The side of an android's upper arm that faces the chest needs a cover that cannot trap a finger in the armpit. Positions count from the shoulder's centre. With the arm hanging at 6.5° outward, the chest wall lies 36 mm inward between 124 and 144 mm down, and 42 mm inward above that. A gap of 25 mm must stay open. The arm also pitches from −20 to 90° past fixed shoulder parts that reach 57 mm from the pitch axis. Inside, a plate's face lies 20 mm inward of the arm's centre plane, with M3 threads 120 and 146 mm down the arm. The turning elbow fork starts at 227 mm. A 2 mm cloth cuff from the shoulder overlaps the cover's top and lies flush. Sixty robots a year need two each.

Two gaps shape this cover. At the armpit its face is drawn to about 11 mm inward of the shoulder's centre, which leaves 25 mm to the chest. Toward the shoulder it simply ends, 92 mm down the arm. The fixed parts reach 57 mm, so about 34 mm stay free at every pitch angle, and the cloth cuff closes what is left open.

The top 18 mm are set in by 2 mm for that cuff, and the wall behind follows, so it stays 2 mm thick. At that thickness throughout, it would pass only about 0.1 mm from both edges of the plate, which is 32 mm wide there, just above the step's end at 112 mm down the arm. That is less than the scatter of a print. So the wall's inside is relieved by 1 mm over a width of 36 mm, 2 mm past each edge of the plate, from 100 to 112 mm down. This keeps it about 1.1 mm off the plate, and leaves it 1 mm thick there. Just above the relief, the full wall passes the plate at about 0.5 mm.

Little depth is left between plate and surface, so the two M3 screws sit in short bosses with sunk heads on 2 mm floors. Printing in PA12 powder gives curved wall, step and bosses in one piece without a mould. It is alike front and back and serves both arms.

The model, in build123d:

```python
"""Upper arm inner."""

import math
from bisect import bisect
from functools import cache
from itertools import accumulate
from build123d import *

AXIS_Y = 20  # legs, shoulders and neck lie in this plane
SHOULDER_X, SHOULDER_Z, ARM_LEAN = 160, 1358, 6.5
SHELL_T = 2
CLOTH_T = 1.2
SLEEVE = [(798, 222, 33, -38, 62, 2.2), (822, 220, 34, -39, 63, 2.2), (846, 209, 44, -41, 70, 2.2), (888, 205, 52, -42, 77, 2.2), (956, 198, 55, -40, 78, 2.3),
          (1060, 191, 54, -36, 76, 2.4), (1160, 186, 50, -33, 73, 2.5), (1250, 178, 43, -33, 73, 2.6), (1300, 163, 48, -35, 75, 2.5), (1340, 150, 53, -36, 76, 2.4),
          (1374, 140, 54, -27, 67, 2.4), (1393, 136, 43, -12, 52, 2.3), (1403, 134, 24, 6, 34, 2.1), (1405, 133, 8, 15, 25, 2)]
ARM = [(1130, 186, 33, -20, 60, 2.9), (1190, 181, 33, -22, 62, 2.9), (1235, 181, 33, -25, 65, 2.7), (1265, 177.5, 35.5, -28, 68, 2.6), *SLEEVE[8:]]
GAITER_T = 2
ARM_LAP = [(-90, 90), (-90, -110), (16, -110), (16, -10), (60, 30), (60, 90)]  # what the cloth cuff (gaiter) covers, as (x, z) from the shoulder along the arm
BIG = (34, 16, 45, 40, 28.5)
LINK_T = 3
ARM_SHELL_SCREWS = (120, 146)
ARM_SHELL_TRIMS = {1: [(-5, -12), (60, 62), (-5, 62)], -1: [(-90, -92), (5, -92), (5, 70), (-90, 70)]}  # what is cut off the outer cover (1) and this inner one (-1), which so keeps about 34 from the fixed shoulder parts, more than a finger's gap of 25 after ISO 13854
X, Y, Z = Vector(1, 0, 0), Vector(0, 1, 0), Vector(0, 0, 1)


def row_at(rows, z):
    """The row at height z, on curves that pass through the given rows and never overshoot them."""
    k = min(max(bisect([r[0] for r in rows], z) - 1, 0), len(rows) - 2)
    rate = lambda j, i: (rows[j + 1][i] - rows[j][i]) / (rows[j + 1][0] - rows[j][0])

    def slope(j, i):
        p, q = rate(max(j - 1, 0), i), rate(min(j, len(rows) - 2), i)
        return 2 * p * q / (p + q) if p * q > 0 else 0

    h = rows[k + 1][0] - rows[k][0]
    t = (z - rows[k][0]) / h
    return (z, *((1 + 2 * t) * (1 - t) ** 2 * rows[k][i] + t * t * (3 - 2 * t) * rows[k + 1][i] + h * t * (1 - t) * ((1 - t) * slope(k, i) - t * slope(k + 1, i)) for i in range(1, 6)))


def grown(rows, z, grow):
    """The row at z, moved out square to the surface by grow."""
    (_, x, half, front, back, n), below, above = row_at(rows, z), row_at(rows, z - 1.5), row_at(rows, z + 1.5)
    side, fore, aft = ((above[i] - below[i]) / 3 for i in (2, 3, 4))
    steep = max(side, -fore, aft, key=abs)
    rise = -grow * steep / math.hypot(1, steep)
    out = lambda s: s * rise + grow * math.hypot(1, s)
    return z + rise, x, half + out(side), front - out(-fore), back + out(aft), n


def section(row, around, crowd, relief, folds):
    """One closed outline, starting at the back. crowd draws its points toward the front."""
    z, x, half, front, back, n = row
    points = []
    for k in range(around):
        turn = 2 * math.pi * k / around
        turn += crowd * math.sin(turn)
        s, c = math.sin(turn), math.cos(turn)
        norm = (abs(s) ** n + abs(c) ** n) ** (1 / n)
        fold = folds(turn, z) if folds else 0
        px, py = x + half * s / norm + fold * s, (front + back) / 2 + (back - front) / 2 * c / norm + fold * c
        points.append((px, py - (relief(px, z) * min(1, -2 * c) if relief and c < 0 else 0), z))
    return Wire([Edge.make_spline(points, periodic=True, parameters=list(range(around + 1)))])


def form(rows, grow=0.0, low=None, high=None, step=16, around=24, crowd=0.0, relief=None, folds=None):
    """A smooth upright solid through rows, grown or shrunk, between two heights. relief(x, z) lifts its front, folds(turn, z) ripples it all round."""
    fine = []
    for k in range(round(2 * (rows[-1][0] - rows[0][0])) + 1):
        row = grown(rows, rows[0][0] + k / 2, grow)
        if row[2] > 1 and row[4] - row[3] > 1 and (not fine or row[0] > fine[-1][0] + 0.01):
            fine.append(row)
    low, high = fine[0][0] if low is None else low, fine[-1][0] if high is None else high
    fine = [row_at(fine, low), *(r for r in fine if low + 0.01 < r[0] < high - 0.01), row_at(fine, high)]
    run = [0, *accumulate(math.hypot(b[0] - a[0], max(abs(b[i] - a[i]) for i in (2, 3, 4))) for a, b in zip(fine, fine[1:]))]
    count, sections = max(round(run[-1] / step), 4), []
    for i in range(count + 1):
        k = min(bisect(run, run[-1] * i / count) - 1, len(fine) - 2)
        t = (run[-1] * i / count - run[k]) / (run[k + 1] - run[k])
        sections.append(section([u + (v - u) * t for u, v in zip(fine[k], fine[k + 1])], around, crowd, relief, folds))
    return Solid.make_loft(sections)


def block(x, y, z):
    """A box between pairs of coordinates."""
    return Solid.make_box(abs(x[1] - x[0]), abs(y[1] - y[0]), abs(z[1] - z[0]), Plane((min(x), min(y), min(z))))


def at(origin, z=Z, x=None):
    """A place with its z and x axes along the given ways."""
    return Plane(origin, x_dir=x, z_dir=z).location


def turned(*profile):
    """A body of revolution about z, through (radius, z)."""
    return Solid.revolve(Face(Wire.make_polygon([(r, 0, z) for r, z in profile])), 360, Axis.Z)


def shell_bosses(seats, within, d):
    """Bosses that run from the seats out to a shell, and the counterbored holes in them; the floor under the screw is 2 thick."""
    bosses = [seat * Pos(0, 0, 0.05) * Solid.make_cylinder(d + 2.4, 60) & within for seat in seats]
    return bosses, [seat * turned((0, -1), (d / 2 + 0.3, -1), (d / 2 + 0.3, 2), (d + 0.4, 2), (d + 0.4, 70), (0, 70)) for seat in seats]


SHOULDER = Pos(SHOULDER_X, AXIS_Y, SHOULDER_Z)
LEANS = [Pos(s * SHOULDER_X, AXIS_Y, SHOULDER_Z) * Rot(0, -s * ARM_LEAN, 0) for s in (1, -1)]
LEAN = LEANS[0]
ARM_SHELL_SEATS = {way: [LEAN * at((way * (BIG[0] / 2 + LINK_T), 0, -s), X * way) for s in ARM_SHELL_SCREWS] for way in (1, -1)}


@cache
def arm_form(grow, low=None):
    return form(ARM, grow - CLOTH_T, low, step=18, around=24)


def through_y(outline, grow=0):
    """An outline in x and z, carried through the figure from front to back."""
    with BuildSketch(Plane.XZ) as view:
        Polygon(*outline, align=None)
        if grow:
            offset(amount=grow, kind=Kind.INTERSECTION)
    return Pos(0, -150) * Solid.extrude(view.sketch.face(), Y * 300)


way = -1

bosses, holes = shell_bosses(ARM_SHELL_SEATS[way], arm_form(-0.8), 3)
rebate = LEAN * through_y(ARM_LAP) - arm_form(-GAITER_T)
hollow = arm_form(-SHELL_T) - (LEAN * through_y(ARM_LAP, SHELL_T) - arm_form(-GAITER_T - SHELL_T))
plate_room = LEAN * block((way * 40, 0), (-18, 18), (-113, -100)) & arm_form(-GAITER_T - 1)  # leaves the set-in wall 1 thick, about 1.1 off the edges of the arm's plate
with BuildPart() as shell:
    add(arm_form(0, ARM[0][0] + 8))
    for room in (rebate, hollow, plate_room, LEAN * block((way * 0.15, -way * 90), (-80, 80), (-250, 70)), LEAN * through_y(ARM_SHELL_TRIMS[way])):
        add(room, mode=Mode.SUBTRACT)
    add(bosses)
    add(holes, mode=Mode.SUBTRACT)
with BuildPart() as placed:
    add(SHOULDER.inverse() * shell.part)

result = placed.part
```
